A small handling gantry feeds its moving axis through a flat cable that rolls in a loop. One clamp design has to hold the cables at three places.

- Two places hold the flat cable, 26 mm wide and 6.5 mm thick. The third holds two round 6.5 mm cables side by side. All lie on a flat metal face, centred on the clamp.
- Each place offers two M3 threads, 37 mm apart across the cables and centred on them: tapped holes at one, upright studs 17 and 18.5 mm high at the others. The stud nuts are 4 mm high and need thread right through.
- Free room: 24 mm to each side of the centre across the cables, 8.5 mm each way along them.
- Worst load: up to 220 mm of flat cable, about 0.25 kg/m, stands out level from the clamp, with half the loop's bend beyond it. That is about 0.1 N m.
- The jackets must not be cut. Dust, 10 to 40 °C.
- 1,500 a year.

The clamp has to grip soft jackets without anyone judging the screw torque. So it is a saddle whose two legs land on the metal face, and the window sets the squeeze: 6 mm high over 6.5 mm cables, 26.4 mm wide, with 2 mm corners.

The overhanging cable's 0.1 N m, taken over the 12 mm length, is a couple of about 8 N, which a 5 mm roof carries easily. The 3.4 mm holes are 37 mm apart and leave 3.6 mm to the window and 2.8 mm to the outside, which makes the clamp 46 mm wide in the 48 available. At 11 mm high plus a 4 mm nut, the shorter stud still stands 2 mm proud.

Acetal is tough and has no hard burr to cut a jacket. The profile is the same along the cables, so it is laser cut from 12 mm sheet and the two holes are drilled afterwards; 1,500 a year don't call for a mould.

The two round cables have 6.7 mm free on each side, so only the squeeze keeps them in place. I accept that to have one shape.

CAD program (CadQuery, mm):

```python
"""Cable clamp. A closed saddle, screwed down at both ends: it squeezes the cables' jackets, and takes their pull"""

import cadquery as cq

CLEAR = {2: 2.4, 2.5: 2.9, 3: 3.4, 4: 4.5, 5: 5.5, 6: 6.6}  # ISO 273
CABLE = 6.5
FLAT_WIDTH = 4 * CABLE
SADDLE, SADDLE_HOLE_Y, SQUEEZE = (46, 12, 11), 18.5, 0.5  # cable clamp: width, length, height
SADDLE_STUD = (3, 20)
BOTH = (1, -1)
ON = (True, True, False)

width, length, height = SADDLE
window = (
    cq.Workplane("XY")
    .box(length, FLAT_WIDTH + 2 * 0.2, CABLE - SQUEEZE, centered=ON)
    .edges("|X and >Z")
    .fillet(2)
)

clamp = (
    cq.Workplane("XY")
    .box(length, width, height, centered=ON)
    .edges("|X and >Z")
    .fillet(1)
    .cut(window)
    .faces(">Z")
    .workplane(origin=(0, 0, height))
    .pushPoints([(0, s * SADDLE_HOLE_Y) for s in BOTH])
    .hole(CLEAR[SADDLE_STUD[0]])
)

result = clamp
```
